This is the rear left corner of the welded frame round a benchtop measuring station. Heights count from the post's foot.

- Rails 50 mm square meet its front and right faces, centred at 25 and 855 mm.
- The roof pane lies on its top, at 880 mm; a foot plate 50 mm square closes its lower end.
- The rear pane is screwed to the back face with M4, on the middle line, at 25, 300, 575 and 850 mm.
- A 2.5 kg door hangs on the left face. Its hinges take M4 at 68, 98, 473, 503, 745 and 775 mm, 11.5 mm forward of the middle.
- Front and right faces need M4 fixing points every 50 mm from 77 to 777 mm, for equipment not yet chosen.
- At worst two corners carry the loaded station, up to 200 kg: 1,000 N each.
- Indoor use; 10 a year.

The rails set the width: a 50 mm square tube lies flush with them, so panes and hinges get flat faces. I saw it from S235 tube, 880 mm long, which welds to the rails without brackets.

Strength doesn't decide the wall. 1,000 N on about 715 mm² is 1.4 N/mm². The screws do: a 4 mm wall gives an M4 thread 5.7 pitches, so every hole is tapped straight into the tube and needs no insert or nut that can't be reached inside.

The hinge holes stand 13.5 mm from the front edge, well clear of the 5 mm corner radius. Two faces carry 15 holes each at 50 mm pitch. All rows are drilled and tapped in a jig before welding. Powder coating follows, with the threads masked.

The model, in CadQuery:

```python
"""Rear left post. Here z = 0 is the top face of the station's granite, 170 mm above the post's foot."""

import cadquery as cq

GRANITE_T = 100
ISOLATOR_H = 20
TUBE = 50
TUBE_R = 5
WALL = 4
FRAME_D = 650
FRAME_Y = -70
BACK = FRAME_Y + FRAME_D / 2
DECK = -GRANITE_T - ISOLATOR_H
ROOF = 710
POST_FOOT = DECK - TUBE
POST_Y = BACK - TUBE / 2
POST_GRID = [-93 + 50 * k for k in range(15)]
PANE_SCREWS = (-145, 130, 405, 680)
DOOR_GAP = 2.5
HINGE_REACH = 16
HINGE_PITCH = 30
HINGE_Y = BACK - TUBE - DOOR_GAP
HINGE_Z = (-87, 318, 590)
# Each face: a plane with z upwards, and the side of it on which the face lies
TO_LEFT, TO_RIGHT, TO_FRONT, TO_BACK = ("YZ", -1), ("YZ", 1), ("XZ", 1), ("XZ", -1)


def box_tube(start, end, w=TUBE, h=TUBE, wall=WALL, r=TUBE_R):
    outer = cq.Workplane("XY").workplane(offset=start).rect(w, h).extrude(end - start).edges("|Z").fillet(r)
    inner = (
        cq.Workplane("XY")
        .workplane(offset=start)
        .rect(w - 2 * wall, h - 2 * wall)
        .extrude(end - start)
        .edges("|Z")
        .fillet(r - wall)
    )
    return outer.cut(inner)


def pair(half):
    return -half, half


def post(*rows):
    """A corner post with rows of M4 holes: (face, offset from the face's middle, heights)."""
    piece = box_tube(POST_FOOT, ROOF)
    for (plane, side), aside, heights in rows:
        holes = (
            cq.Workplane(plane)
            .workplane(offset=side * TUBE / 2)
            .pushPoints([(aside, z) for z in heights])
            .circle(4 / 2)
            .extrude(-side * WALL)
        )
        piece = piece.cut(holes)
    return piece


HINGE_SCREWS = [z + dz for z in HINGE_Z for dz in pair(HINGE_PITCH / 2)]

result = post(
    (TO_FRONT, 0, POST_GRID),
    (TO_RIGHT, 0, POST_GRID),
    (TO_BACK, 0, PANE_SCREWS),
    (TO_LEFT, HINGE_Y + HINGE_REACH - POST_Y, HINGE_SCREWS),
)
```
